- Holds the panel sockets where a machine's cables part from those of its control cabinet.
- It stands upright and square to the rear face of a painted steel frame tube, 140 mm square with 16 mm corner radii. The tube's underside is 130 mm above the floor.
- The fullest loom has 11 plug pairs: three M17, two M23 (20 mm socket body, plug 28 mm across) and six M12 (plug 15 mm across). The other loom has six of these. One design serves both.
- Every plug must be turned by hand with its neighbours fitted.
- Room: 130 mm behind the tube, where the machine's overhang ends; at least 50 mm above the floor.
- Load: a 100 N tug on any cable, square to the plate.
- Dry clean room. 24 a year.

Eleven sockets have to fit within 130 mm of depth, so I use three columns 40 mm apart and four rows 36 mm apart. Two M23 plugs one above the other keep 8 mm between them. That gives a plate of 128 x 152 mm, which hangs below the tube to 72 mm above the floor.

It is laser cut from 4 mm S235, welded by its edge to the tube and painted with the frame. The weld has about 73 mm of flat tube to follow. A 100 N tug on the outermost column, 104 mm from the tube, bends that section to 100 x 104 / 195 = 53 MPa.

Holes are 12.2, 17.2 and 20.2 mm, a close fit on the socket bodies. They are plugged while the frame is painted, for 0.1 mm of paint on the wall would take up their 0.2 mm of play. The twelfth place stays blank. The smaller loom leaves five holes empty, which costs less than a second drawing.

The part in FreeCAD (millimetres):

```python
"""Connector plate. The origin is its middle; x points to the tube and y points down."""

import FreeCAD as App
import Part
from FreeCAD import Vector


def row(pitch, count, about=0):
    return [about + pitch * (k - (count - 1) / 2) for k in range(count)]


def grid(us, vs):
    return [(u, v) for u in us for v in vs]


CONNECTOR_PLATE, CONNECTOR_PITCH = (128, 152, 4), (40, 36)  # one for each loom on the rear tube, where stage and rack part
CONNECTOR_PLUGS = {"motor 1": "M17 7", "scale 1": "M12 12", "sensors": "M23 12", "motor 2": "M17 7", "scale 2": "M12 12", "stops": "M23 9",
                   "motor 3": "M17 7", "scale 3": "M12 12", "valves": "M12 8", "encoder 2": "M12 4", "encoder 3": "M12 4"}
CONNECTORS_AT = {name: (x, y) for name, (y, x) in zip(CONNECTOR_PLUGS, grid(row(CONNECTOR_PITCH[1], 4), row(-CONNECTOR_PITCH[0], 3)))}
CONNECTOR_HOLE = {"M12": 12.2, "M17": 17.2, "M23": 20.2}  # an M23 socket has an M20 body


length, height, thickness = CONNECTOR_PLATE
plate = Part.makeBox(length, height, thickness, Vector(-length / 2, -height / 2, -thickness / 2))
plate = plate.makeFillet(5, [e for e in plate.Edges if e.BoundBox.ZLength > thickness / 2])

holes = []
for name, plug in CONNECTOR_PLUGS.items():
    x, y = CONNECTORS_AT[name]
    holes.append(Part.makeCylinder(CONNECTOR_HOLE[plug.split()[0]] / 2, thickness, Vector(x, y, -thickness / 2)))

result = plate.cut(holes)
Part.show(result)
```
